A positioner's air valve has a 7.99 mm hardened spool that slides 1.5 mm either way in an aluminium block, and needs a hard, close-fitting surface to run in. The block's bore is 12 mm. Measured along it from the supply passage, the outputs are at -22 and 22 mm and an exhaust at 27.5 mm; passages meet the bore from below, above and behind. The spool's 3.2 mm lands are centred on the outputs and must cover them in mid-travel. The block ends at -28 mm, where the bore stays open as the exhaust of the output at -22 mm, and a coil spring of 11.5 mm outside diameter and 1.1 mm wire needs a seat at 34.5 mm. Supply air reaches 7 bar and no path may leak into the next. Quantity: 3,000 a year.

Aluminium would wear and couldn't hold 0.01 mm of play, so the bore is in a sleeve of 420 stainless, turned, drilled, hardened and then honed to 8 mm inside; a grinding spindle slim enough for the bore would bend too much over its length.

The sleeve is 11.96 mm outside and is glued into the block with retaining compound. A press fit would close the bore on the spool; the glue fills the 0.04 mm and also seals one passage from the next.

At each of the four passages there is a groove round the outside, 3 mm wide and 0.8 mm deep, so air reaches the ports from any side and the sleeve needn't be turned to an angle. Between the two closest grooves 2.5 mm of land remains for the glue.

The ports are 2.5 mm holes drilled right across. At the two outputs the 3.2 mm lands lap them by 0.35 mm each side. The sleeve is 62.5 mm long, from the block's end to the spring, which seats on its end face.

The part in FreeCAD (millimetres):

```python
"""Spool liner."""

import FreeCAD as App
import Part
from FreeCAD import Vector

PLAY = 0.04

PILOT_LEFT = -28
SPOOL_D = 8
LINER_D = 12
LINER_END = 34.5
LINER_PORT = 2.5
OUTPUT_X = 22
EXHAUST_X = 27.5


def groove(d, depth, start, width):
    """The corners of a square groove in a turned outline."""
    return [(start, d / 2), (start, d / 2 - depth), (start + width, d / 2 - depth), (start + width, d / 2)]


LINER_PORTS, LINER_FIT, LINER_GROOVE = (-OUTPUT_X, 0, OUTPUT_X, EXHAUST_X), LINER_D - PLAY, (0.8, 3)
LINER_OUTLINE = [
    (PILOT_LEFT, LINER_FIT / 2),
    *[p for x in LINER_PORTS for p in groove(LINER_FIT, LINER_GROOVE[0], x - LINER_GROOVE[1] / 2, LINER_GROOVE[1])],
    (LINER_END, LINER_FIT / 2),
]

points = [Vector(x, y, 0) for x, y in [(PILOT_LEFT, SPOOL_D / 2), *LINER_OUTLINE, (LINER_END, SPOOL_D / 2)]]
profile = Part.Face(Part.makePolygon(points + [points[0]]))
liner = profile.revolve(Vector(0, 0, 0), Vector(1, 0, 0), 360)

ports = [Part.makeCylinder(LINER_PORT / 2, 2 * LINER_D, Vector(x, 0, -LINER_D)) for x in LINER_PORTS]

result = liner.cut(ports)
Part.show(result)
```
